Please design the side wall of a trenching bucket. We need 1,200 a year, two per bucket. Measure up and back from the point where the mouth line meets the lip's inner face.

The wall stands on the lip, which runs back to 92. The wrapper, 8 mm thick, butts against the wall's inner face. Its outside is a 467 mm radius about 467 up, 60 back, then a flat back square to the top plate. The top plate's underside starts at 680 up on the mouth line and leans 6° outward as it runs back. A side cutter outside is held by M12 bolts at 44, 112, 222 and 290 up, all 25 back.

When a corner tooth pries on rock, 30.5 kN pulls the lip away from this wall, acting 187 mm ahead of the mouth. It must not bend for good. Soil is stony and wet.

The hard spot is the mouth edge at the lip. The wall stands on the lip for 92 mm, so the pull acts 187 + 46 = 233 mm from the middle of the joint. In 10 mm plate that is 30,500 × 233 / (10 × 92² / 6) = 504 MPa in bending, plus 33 in tension. S355 would yield, so I use 10 mm wear steel of 450 HB, which also resists the soil. It needs preheat before welding.

The wall is a flat laser-cut blank with a straight mouth edge and a straight top edge. Its curved back has a radius of 461 mm, 6 mm inside the wrapper's outside, which leaves an open corner for the weld to fill. Toward the lip that step runs out in a straight line.

The four bolt holes are 14 mm, wider than the plate is thick, so they cut cleanly. Each leaves 18 mm of plate to the mouth edge.

The model, in FreeCAD:

```python
"""Side plate."""

import FreeCAD as App
import Part
from FreeCAD import Vector
from math import cos, radians, sin

SIDE_T = 10
MOUTH = 680
HEEL_R, HEEL_START = 467, 60
SEAM = 6  # the outer seams are open corners this deep, which the weld fills: the sides stand in from the heel, the top plate from the sides
SEAM_FROM = 14  # the angle along the heel at which the seam is fully open; ahead of it the sides run out onto the lip
TOP_LEAN = 6
HEEL_SWEEP = 90 + TOP_LEAN
BACK_L = (MOUTH - HEEL_R) * cos(radians(TOP_LEAN)) + HEEL_START * sin(radians(TOP_LEAN))
LIP_W = 120
LIP_AHEAD = 28
CUTTER_AT = (167, 25)
BOLT_PAIR, BOLT_GAP = 68, 110
BOLT_X = [way * (BOLT_GAP / 2 + step) for way in (-1, 1) for step in (0, BOLT_PAIR)]
BOLT_HOLE = 14


def heel_point(along):
    """The point of the side's heel edge at an angle along the heel."""
    angle = radians(180 - along)
    return Vector(HEEL_R + (HEEL_R - SEAM) * cos(angle), HEEL_START + (HEEL_R - SEAM) * sin(angle), 0)


heel_from, heel_to = heel_point(SEAM_FROM), heel_point(HEEL_SWEEP)
heel = Part.Arc(heel_from, heel_point((SEAM_FROM + HEEL_SWEEP) / 2), heel_to).toShape()
lean = radians(-TOP_LEAN)
edges = Part.makePolygon([
    heel_to,
    heel_to + Vector(BACK_L * cos(lean), BACK_L * sin(lean), 0),
    Vector(MOUTH, 0, 0),
    Vector(0, 0, 0),
    Vector(0, LIP_W - LIP_AHEAD, 0),
    heel_from,
]).Edges
plate = Part.Face(Part.Wire([heel] + edges)).extrude(Vector(0, 0, SIDE_T))
holes = [
    Part.makeCylinder(BOLT_HOLE / 2, SIDE_T, Vector(CUTTER_AT[0] + x, CUTTER_AT[1], 0))
    for x in BOLT_X
]

result = plate.cut(holes).translated(Vector(0, 0, -SIDE_T / 2))
Part.show(result)
```
